Torch handles of 20 to 35 mm are clamped between a fixed jaw and a movable one. This is the movable jaw; 1,000 are made a year. Origin: its hinge pin; x runs along the jaw, y toward the fixed jaw (mm).

- Hinge: 4 mm pin through the eye of an M6 bolt, 11 mm across and 6.2 thick. The bolt runs in +y through the fixed jaw, and a spring draws it that way. The nut behind the spring is set so that the spring closes up solid on the torch.
- Fixed jaw: 28 mm thick, with a flat at y = 10 facing the hinge and its main face at y = 3. It has a vee centred at x = 29, 32 wide and 12 deep.
- Closing bolt: M6 at x = 58, swinging in from the jaw's free end, with a wing nut pulling up to 800 N.
- The jaw must open by 90° without tools.
- Hot torch, spatter, gloved hands.

The jaw has to suit handles of very different size, so it gets a vee that mirrors the fixed one, 32 mm wide and 12 deep. A 20 mm handle leaves the jaws about 1 mm apart; a 35 mm handle lifts them about 20 mm.

The heel around the pin is round, with a 10 mm radius. It rests on the fixed jaw's flat and rolls there as the jaw opens, while the spring keeps it seated. A clamped handle lifts it off the flat, by about 1 to 20 mm, until the spring is solid; the hinge bolt then holds 800 N against the wing nut.

Both ends are forked by 6.6 mm slots. One takes the hinge bolt's eye; the other is open at the end, so the closing bolt swings out once its nut is slackened.

Behind the vee the metal is 10 mm thick. The nut's 800 N on a small handle gives about 13 N m there, near 30 MPa over the 28 mm height.

Investment casting in A356 forms the vee and round heel directly. The thick heel needs its own riser. The slots are sawn and the pin hole reamed.

The part in CadQuery (millimetres):

```python
"""Hinged grip. The hinge pin lies at x = -29, y = -86 here; the axes point as in the brief."""

from math import cos, hypot, radians, sin
import cadquery as cq

GRIP_HALF = 38
GRIP_HEIGHT = 28
GRIP_SPLIT = -83
GRIP_STEP = -76
GRIP_FRONT = -105
GRIP_FORK = -97
VEE = (16, 12)
HINGE_PIN = (-29, -86)
PIN_D = 4
FORK = 6.6
FORK_FLOORS = (-21, 22, 25.5)  # hinge bolt's eye, closing bolt's eye (in the fixed jaw, not cut here), closing bolt's shank


def block(x0, x1, y0, y1, z0, z1):
    return cq.Workplane("XY").box(x1 - x0, y1 - y0, z1 - z0, centered=False).translate((x0, y0, z0))


HEEL_R = GRIP_STEP - HINGE_PIN[1]


def heel(angle):
    return (HINGE_PIN[0] + HEEL_R * cos(radians(angle)), HINGE_PIN[1] + HEEL_R * sin(radians(angle)))


def hinged_grip_casting():
    (wide, deep), x = VEE, HINGE_PIN[0]
    inside_corners = [(-wide - 3, GRIP_FRONT + 3), (wide, GRIP_FORK), (0, GRIP_SPLIT - deep), (-wide - 2.3, GRIP_SPLIT - 0.6)]

    def hollow(edge):
        c = edge.Center()
        return any(hypot(c.x - px, c.y - py) < 0.01 for px, py in inside_corners)

    return (
        cq.Workplane("XY")
        .moveTo(*heel(40))
        .threePointArc(heel(110), heel(180))  # round, so that it rolls on the other jaw
        .polyline(
            [
                (x - HEEL_R, GRIP_FRONT + 3),
                (-wide - 3, GRIP_FRONT + 3),
                (-wide, GRIP_FRONT),
                (wide - 3, GRIP_FRONT),
                (wide, GRIP_FORK),
                (GRIP_HALF, GRIP_FORK),
                (GRIP_HALF, GRIP_SPLIT),
                (wide, GRIP_SPLIT),
                (0, GRIP_SPLIT - deep),
                (-wide, GRIP_SPLIT - 0.6),
                (-wide - 2.3, GRIP_SPLIT - 0.6),
            ],
            includeCurrent=True,
        )
        .close()
        .extrude(GRIP_HEIGHT / 2, both=True)
        .edges("|Z").edges("<Y").fillet(2)
        .edges("|Z").filter(hollow).fillet(1)
    )


grip = (
    hinged_grip_casting()
    .cut(block(-2 * GRIP_HALF, FORK_FLOORS[0], GRIP_FRONT, GRIP_STEP, -FORK / 2, FORK / 2))
    .cut(block(FORK_FLOORS[2], GRIP_HALF, GRIP_FORK, GRIP_SPLIT, -FORK / 2, FORK / 2))
    .cut(cq.Workplane("XY").moveTo(*HINGE_PIN).circle(PIN_D / 2).extrude(GRIP_HEIGHT, both=True))
)

result = grip
```
